We need the visible cover of a table lamp's base, 20,000 a year. Heights are from the table. It lies on an iron weight whose flat top is at 36.7 mm and 104 mm across; lower down, up to 25 mm, the weight is 146 mm across, and its underside is at 2 mm. A bright brass trumpet with a 99 mm foot stands on the cover, centred. A 17 mm pipe passes up the axis and clamps trumpet, cover and weight with 1 kN.

At the rear a bought cord bushing snaps in, centred at 9 mm. Its tail and the cord run into a notch in the weight, open below, 20 mm wide at the foot and 16 mm high. It needs a 9.5 mm round hole with flats 8.7 mm apart above and below, in a wall of 1.2 mm at most, and it passes a cord pull of 156 N into the cover. The bushing's head stands out 5.4 mm, and the whole base may be 175 mm across. The weight alone stands on the table, on a 2 mm pad. Bare hands touch the cover, and it must match the trumpet.

The cover is seen and handled but carries little, since the clamp force goes straight through its flat top into the weight. That suits a thin pressing: 0.8 mm cartridge brass, drawn in two stages, trimmed, deburred, polished and lacquered.

It is 152 mm across and 35.5 mm high, with a step at the shoulder that follows the weight. The flat top is about 108 mm across, so the trumpet's 99 mm foot stands wholly on it. Corners have outside radii of 2.5 mm or more, so the sheet draws without cracking, and nothing is undercut.

The skirt ends 2 mm above the table, level with the weight's underside, so the thin edge never carries the lamp. Fingers reach under that edge when the lamp is lifted, and left square, with the burr from trimming, it could cut them: it is deburred and both its corners are rounded by 0.2 mm before polishing. It clears the weight by 2.2 mm all round. The 17.5 mm pipe hole and the bushing's hole are pierced after drawing, which would otherwise pull them out of shape. The bushing's flats keep it from turning. The 156 N pull on this thin wall needs a test.

The model, in CadQuery:

```python
"""Base cover."""

import cadquery as cq

PIPE_CLEAR = 17.5
SHEET = 0.8
BASE_R = 76
BASE_EDGE = 2
EDGE_ROUND = 0.2  # fingers reach under the skirt's edge: deburr it, then round both corners
BASE_H = 37.5
COVER = [(0, BASE_H), (57, BASE_H, 3.5), (59, 29.5, 6), (BASE_R, 26.5, 2.5), (BASE_R, BASE_EDGE)]
CORD_Z, BUSH_HOLE, BUSH_FLATS = 9, 9.5, 8.7  # cut-out of the strain relief bushing for SPT-1 cord, size 2P-4


def half_outline(corners):
    """The half section under the upper face of a pressing, carried down to z = 0."""
    points = [(0, 0)] + [c[:2] for c in corners[:-1]] + [(corners[-1][0], 0), (0, 0)]
    sketch = cq.Sketch().polygon(points)
    for x, z, radius in corners[1:-1]:
        corner = cq.selectors.NearestToPointSelector((x, z, 0))
        sketch = sketch.vertices(corner).fillet(radius).reset()
    return sketch


def turned(sketch):
    """A half section revolved about the Z axis."""
    return cq.Workplane("XZ").placeSketch(sketch).revolve(360, (0, 0, 0), (0, 1, 0))


outer = half_outline(COVER)
inner = outer.copy().wires().offset(-SHEET, mode="i").reset()

below_edge = cq.Workplane("XY").circle(2 * BASE_R).extrude(BASE_EDGE)
pipe_hole = cq.Workplane("XY").circle(PIPE_CLEAR / 2).extrude(2 * BASE_H)

# round hole with two flats, through the back of the skirt only
cord_plane = cq.Workplane("XZ", origin=(0, 0, CORD_Z))
bush_hole = (
    cord_plane.circle(BUSH_HOLE / 2)
    .extrude(-2 * BASE_R)
    .intersect(cord_plane.rect(2 * BUSH_HOLE, BUSH_FLATS).extrude(-2 * BASE_R))
)

cover = (
    turned(outer)
    .cut(below_edge)
    .cut(turned(inner))
    .cut(pipe_hole)
    .cut(bush_hole)
    .faces("<Z")
    .edges()
    .fillet(EDGE_ROUND)
)

result = cover
```
